Rotor shaft of a 400 W servo motor, up to 6000 rpm. Datum: mounting face z = 0, output end at z = -30.
- Output: 14 h6, key 5 x 5 x 20 centred at z = -17, M5 thread 12 deep. A hub pushed on must stop 1 mm before the housing, which reaches z = -3.
- Front bearing: bore 15, z = 1 to 12, inner ring 21.4 outside.
- Rotor core with end plates: bore 16, z = 15.2 to 64, pressed on. The core's sheets have a tang 2.9 wide and 0.7 high.
- Rear bearing: bore 12, z = 70.2 to 78.2, inner ring 17.1 outside. It must be clamped between shaft and encoder hub.
- Encoder hub: bore 8, 5.5 deep from z = 78.2, held by an M3 screw whose tip reaches z = 76.7.
- Loads: 3.8 N m, 245 N radial at z = -17, 88 N axial.
- 20,000 a year.

Everything that turns hangs on this part, so all seats must run true to one axis. I turn it from C45 and then grind the seats between centres. The mouths of the M5 and M3 threads are 60 degree countersinks and serve as those centres.

The diameters climb from both ends to a collar of 19, against which front bearing and rotor core stop. The step from 14 to 15 lies at z = -4 and is the hub's stop. The bearing seats are 0.01 tight and the core seat 0.03. A groove 3 wide along the core seat takes the tangs.

Behind the core a neck of 14.2 gives the rear bearing a shoulder. The journal ends at z = 78.0, 0.2 short of the ring's face, so the encoder hub presses on the ring and not on the shaft.

Reliefs 1 wide and 0.2 deep let the grinding wheel run out. The one under the front bearing's rear edge sees the most bending stress, about 18 MPa.

The model, in CadQuery:

```python
"""Shaft."""

import cadquery as cq

LEAD_IN = 0.5
M3, M5 = 3, 5
TAP_DRILL = {M3: 2.5, M5: 4.2}
FLANGE_T = 8
FRAME_L = 65.5
BRACKET_T = 4.5
SHEETS = 128
SHEET_T = 0.35
STACK_AT = 17.2
END_PLATE_T = 2
CORE_BORE = 16
CORE_FIT = 0.03
TANG_W, TANG_H, TANG_PLAY = 2.9, 0.7, 0.1  # each sheet's tang keys it to the shaft as well
SHAFT_D, SHAFT_OUT, COLLAR_D, NECK_D = 13.995, 30, 19, 14.2
SHAFT_STEP_AT, SHAFT_STEP_EDGE = -4, 0.1  # a hub stops on this step, 1 clear of the pilot
KEY_W, KEY_L, KEY_AT, KEYWAY_DEPTH, KEYWAY_W = 5, 20, -17, 3, 4.97
END_THREAD, END_DRILL, STUB_THREAD, STUB_DRILL = 12, 15, 8, 10
STUB_D, STUB_L, JOURNAL_FIT, JOURNAL_SHORT = 7.99, 5, 0.01, 0.2
RELIEF_W, RELIEF_DEPTH, SHAFT_LEAD_IN = 1, 0.2, 0.4
FRONT_BEARING, REAR_BEARING, FRONT_BEARING_AT = (15, 35, 11, 21.4), (12, 28, 8, 17.1), 1
REAR_PROUD = 0.2
BRACKET_AT = FLANGE_T + FRAME_L
COVER_AT = BRACKET_AT + BRACKET_T
HUB_AT = COVER_AT + REAR_PROUD
REAR_BEARING_AT = HUB_AT - REAR_BEARING[2]
STACK_L = SHEETS * SHEET_T
STACK_END = STACK_AT + STACK_L
CORE_SEAT_END = STACK_END + END_PLATE_T + 2 * LEAD_IN
UPWARD = "ZX"  # sketches on it have x along the shaft, y across, and face +Y, the side of the keyway and the tangs' groove


def shaft_steps():
    """Each diameter with its two stations, from the output end to the encoder."""
    front, collar_end = FRONT_BEARING_AT + FRONT_BEARING[2], STACK_AT - END_PLATE_T
    journal_end = HUB_AT - JOURNAL_SHORT
    return [(SHAFT_D, -SHAFT_OUT, SHAFT_STEP_AT), (FRONT_BEARING[0] + JOURNAL_FIT, SHAFT_STEP_AT, front), (COLLAR_D, front, collar_end),
            (CORE_BORE + CORE_FIT, collar_end, CORE_SEAT_END), (NECK_D, CORE_SEAT_END, REAR_BEARING_AT),
            (REAR_BEARING[0] + JOURNAL_FIT, REAR_BEARING_AT, journal_end), (STUB_D, journal_end, HUB_AT + STUB_L)]


def shaft_reliefs():
    """Run-outs for the grinding wheel at the shoulders, as diameter and front station."""
    end, front, _, core, _, rear, stub = shaft_steps()
    return [(d - 2 * RELIEF_DEPTH, z) for d, z in ((end[0], end[2] - RELIEF_W), (front[0], front[2] - RELIEF_W), core[:2], rear[:2], stub[:2])]


steps, corners = shaft_steps(), []
for k, (d, start, end) in enumerate(steps):
    lead = SHAFT_STEP_EDGE if start == SHAFT_STEP_AT or end == REAR_BEARING_AT else SHAFT_LEAD_IN  # the 6001 abuts on a face 14 across
    corners += [(d / 2 - lead, start), (d / 2, start + lead)] if k < 2 else [(d / 2, start)]
    corners += [(d / 2, end - lead), (d / 2 - lead, end)] if k > 2 else [(d / 2, end)]
rear_end = steps[-1][2]

shaft = (
    cq.Workplane("XZ")
    .polyline([(0, -SHAFT_OUT), *corners, (0, rear_end)])
    .close()
    .revolve(360, (0, 0, 0), (0, 1, 0))
)
for d, z in shaft_reliefs():
    shaft = shaft.cut(cq.Workplane("XY", origin=(0, 0, z)).circle(d).circle(d / 2).extrude(RELIEF_W))

keyway = (
    cq.Workplane(UPWARD)
    .workplane(offset=SHAFT_D / 2 - KEYWAY_DEPTH)
    .pushPoints([(KEY_AT, 0)])
    .slot2D(KEY_L, KEYWAY_W)  # 5 P9
    .extrude(KEY_W)
)
groove = (
    cq.Workplane(UPWARD)
    .workplane(offset=CORE_BORE / 2 - TANG_H - TANG_PLAY)
    .pushPoints([((STACK_AT + CORE_SEAT_END) / 2, 0)])
    .slot2D(CORE_SEAT_END - STACK_AT + TANG_W + TANG_PLAY, TANG_W + TANG_PLAY)
    .extrude(KEY_W)
)
shaft = shaft.cut(keyway).cut(groove)

# The countersinks of both threads are the centres on which it is ground.
shaft = (
    shaft.copyWorkplane(cq.Workplane("XY", origin=(0, 0, rear_end)))
    .pushPoints([(0, 0)])
    .cskHole(M3, M3 + 2 * LEAD_IN, 60, STUB_THREAD)
    .pushPoints([(0, 0)])
    .hole(TAP_DRILL[M3], STUB_DRILL)
)
shaft = (
    shaft.copyWorkplane(cq.Workplane(cq.Plane((0, 0, -SHAFT_OUT), (1, 0, 0), (0, 0, -1))))
    .pushPoints([(0, 0)])
    .cskHole(M5, M5 + 2 * LEAD_IN, 60, END_THREAD)
    .pushPoints([(0, 0)])
    .hole(TAP_DRILL[M5], END_DRILL)
)

result = shaft
```
